An operator who stands at a bench machine reads and works its controls on this panel, 610 mm long between two end caps; 300 are needed a year. Places count from its middle, front face and lower edge: the caps' M4 holes lie 21 back and 131 up, 14 ahead and 93 up, and 6 back and 6 up, the frame starts 42 back, and an M4 earth stud goes through the bottom at 200, 24 back. Facing up toward the operator are 19 mm buttons at −147, 99, 145 and 237, a 16 mm stop button with a 38 mm disc at 192, slapped with 100 N, and a 100 × 36 keypad at −2; upright, 26 up, are a 19 mm button at 97, a 16 mm buzzer at 153, a nine-pin socket with M3 posts 25 apart at −228 and a snap-in 28.5 × 22 mains switch at 239.

All controls lie in two rows, so a constant section works: an extrusion in 6063-T6, sawn to 610 mm, with the openings routed. The upper row sits on a face sloped at 33 degrees. That face is 48 mm long and keeps about 43 mm flat between its rounded edges, enough for the 38 mm disc and the keypad.

The wall is 3 mm. Taken as a strip on two supports, with 44 mm of metal beside the stop button's hole, it sees 100 × 48 / 4 = 1,200 N mm over 66 mm³, or 18 MPa.

Three screw ports in the section take the caps' M4 threads, so caps and console join without brackets. The back is open for the wiring. Behind the mains switch a pocket thins the wall to 1.5 mm for its snaps, and small corner reliefs let the square body in.

The part in CadQuery (millimetres):

```python
"""Console. x = 0 is its middle, y = 0 its lower front face; z = 0 lies 20 under its lower edge."""

import math
import cadquery as cq

FOOT_H = 20
BASE_HALF = 310
SIDE_Y0 = 42
CONSOLE_EARTH = (200, 24)
PORT_D, PORT_SLIT, PORT_BOSS = 3.3, 1.6, 4  # extruded screw ports for M4
CAP_T = 5
CONSOLE_HALF = BASE_HALF - CAP_T
CONSOLE_TOP, CONSOLE_WALL = 157, 3
NOSE_Y, NOSE_Z0, NOSE_Z1, NOSE_UNDER = -20, 92, 131, 80
SLOPE = 33
SLOPE_RUN = (CONSOLE_TOP - NOSE_Z1) / math.tan(math.radians(SLOPE))
CONSOLE_PORTS = ((21, 151), (-14, 113), (6, 26))
SLOPE_BUTTONS_X, STOP_X, KEYPAD_X = (-147, 99, 145, 237), 192, -2
KEYPAD_W, KEYPAD_H = 100, 36
FRONT_Z, SOCKET_X, RESET_X, BUZZER_X, ROCKER_X = 46, -228, 97, 153, 239
ROCKER_W, ROCKER_H = 28.7, 22
SOCKET_PITCH = 25  # DE-9, IEC 60807-3
BOTH = (-1, 1)
CLEARANCE = {3: 3.4, 4: 4.5, 5: 5.5, 6: 6.6}
COUNTERSINK = {3: 6.72, 4: 8.96}  # ISO 10642


def rounded(w, h, r):
    return cq.Sketch().rect(w, h).vertices().fillet(r)


CONSOLE_OUTLINE = [(SIDE_Y0, FOOT_H, 0), (SIDE_Y0, CONSOLE_TOP, 0), (NOSE_Y + SLOPE_RUN, CONSOLE_TOP, 6), (NOSE_Y, NOSE_Z1, 6), (NOSE_Y, NOSE_Z0, 9), (0, NOSE_UNDER, 9), (0, FOOT_H, 3.5)]

left_end = cq.Workplane("YZ", origin=(-CONSOLE_HALF, 0, 0))
slope = cq.Workplane(cq.Plane(
    origin=(0, NOSE_Y + SLOPE_RUN / 2, (NOSE_Z1 + CONSOLE_TOP) / 2),
    xDir=(1, 0, 0),
    normal=(0, -math.sin(math.radians(SLOPE)), math.cos(math.radians(SLOPE))),
))
front = cq.Workplane("XZ", origin=(0, 0, FRONT_Z))
front_inside = cq.Workplane("XZ", origin=(0, CONSOLE_WALL, FRONT_Z))
underside = cq.Workplane(cq.Plane(origin=(*CONSOLE_EARTH, FOOT_H), xDir=(1, 0, 0), normal=(0, 0, -1)))

# skin, open at both ends and at the back
console = left_end.polyline([(y, z) for y, z, r in CONSOLE_OUTLINE]).close().extrude(2 * CONSOLE_HALF)
for y, z, r in CONSOLE_OUTLINE:
    if r:
        console = console.edges(cq.selectors.NearestToPointSelector((0, y, z))).fillet(r)
console = console.faces("|X").shell(-CONSOLE_WALL)

back_z0, back_z1 = FOOT_H + 8, CONSOLE_TOP - 12
console = console.cut(
    left_end.moveTo(SIDE_Y0 - 2, (back_z0 + back_z1) / 2).rect(6, back_z1 - back_z0).extrude(2 * CONSOLE_HALF)
)

# screw ports, each with the angle toward which its slit opens
console = console.union(left_end.pushPoints(CONSOLE_PORTS).circle(PORT_BOSS).extrude(2 * CONSOLE_HALF))
console = console.cut(left_end.pushPoints(CONSOLE_PORTS).circle(PORT_D / 2).extrude(2 * CONSOLE_HALF))
for (y, z), turn in zip(CONSOLE_PORTS, (-80, 0, 45)):
    slit = (
        cq.Workplane("YZ", origin=(-CONSOLE_HALF, y, z))
        .transformed(rotate=(0, 0, turn))
        .moveTo((PORT_BOSS + 0.2) / 2, 0)
        .rect(PORT_BOSS + 0.2, PORT_SLIT)
        .extrude(2 * CONSOLE_HALF)
    )
    console = console.cut(slit)

# slope: buttons, stop, keypad
console = (
    console.copyWorkplane(slope)
    .pushPoints([(x, 0) for x in SLOPE_BUTTONS_X]).circle(19.2 / 2).cutBlind(-CONSOLE_WALL)
    .copyWorkplane(slope)
    .pushPoints([(STOP_X, 0)]).circle(16.2 / 2).cutBlind(-CONSOLE_WALL)
    .copyWorkplane(slope)
    .pushPoints([(KEYPAD_X, 0)]).placeSketch(rounded(KEYPAD_W - 10, KEYPAD_H - 10, 3)).cutBlind(-CONSOLE_WALL)
)

# front: reset, buzzer, socket, rocker
console = (
    console.copyWorkplane(front)
    .pushPoints([(RESET_X, 0)]).circle(19.2 / 2).cutBlind(-CONSOLE_WALL)
    .copyWorkplane(front)
    .pushPoints([(BUZZER_X, 0)]).circle(16.2 / 2).cutBlind(-CONSOLE_WALL)
    .copyWorkplane(front)
    .pushPoints([(SOCKET_X, 0)]).placeSketch(rounded(19.6, 11.4, 2)).cutBlind(-CONSOLE_WALL)
    .copyWorkplane(front)
    .pushPoints([(ROCKER_X, 0)]).placeSketch(rounded(ROCKER_W, ROCKER_H, 1.5)).cutBlind(-CONSOLE_WALL)
    .copyWorkplane(front_inside)
    .pushPoints([(ROCKER_X, 0)]).placeSketch(rounded(38, 28, 5)).cutBlind(1.5)  # thins the wall for its snaps
)

# rocker corners: reliefs under the rim
rocker_corners = [(ROCKER_X + i * (ROCKER_W / 2 - 1), j * (ROCKER_H / 2 - 1)) for i in BOTH for j in BOTH]
console = console.copyWorkplane(front).pushPoints(rocker_corners).circle(3 / 2).cutBlind(-CONSOLE_WALL)

# earth, M4 countersunk
console = console.copyWorkplane(underside).cskHole(CLEARANCE[4], COUNTERSINK[4], 90, depth=CONSOLE_WALL)

# socket, M3
socket_screws = [(SOCKET_X + i * SOCKET_PITCH / 2, 0) for i in BOTH]
console = console.copyWorkplane(front).pushPoints(socket_screws).circle(3 / 2).cutBlind(-CONSOLE_WALL)

# M4 threads in the ends of the ports
for hand in BOTH:
    end = cq.Workplane("YZ", origin=(hand * CONSOLE_HALF, 0, 0))
    console = console.copyWorkplane(end).pushPoints(CONSOLE_PORTS).circle(4 / 2).cutBlind(-hand * 12)

result = console
```
